Two ball bearings sit on a 17 mm motor shaft with 20 mm between them. A locknut clamps their inner rings, 22.8 mm across, against a shoulder with about 9 kN, and something between the rings has to pass that force on. It turns with the shaft inside a fixed 30 mm bore. The upper bearing's outer ring floats on a spring, which takes up small errors of length. 480 a year.

The force runs from ring to ring, so a plain sleeve does it, 20 mm long, turned from 6061.

Its outside diameter is 21 mm. That is less than the inner rings' 22.8, so it can't rub on seals or outer rings, and it clears the fixed bore by 4.5 mm all round. The 17.2 mm bore slips over the shaft with 0.1 mm to spare on each side, because the bearings do the centring.

This leaves 114 mm² of section, and 9 kN presses it with about 80 MPa, well below the alloy's yield. The floating bearing forgives the exact length, but not crooked ends: they would tilt the inner rings and bend the shaft. Both faces are therefore turned square to the bore.

The part in CadQuery (millimetres):

```python
"""Bearing spacer."""

import cadquery as cq

bearing_w = 10
bearing_zs = (36, 66)
spacer_sizes = (21, 17.2)

d, bore = spacer_sizes
start = bearing_zs[0] + bearing_w
end = bearing_zs[1]

spacer = (
    cq.Workplane("XY", origin=(0, 0, start))
    .circle(d / 2)
    .circle(bore / 2)
    .extrude(end - start)
)

result = spacer
```
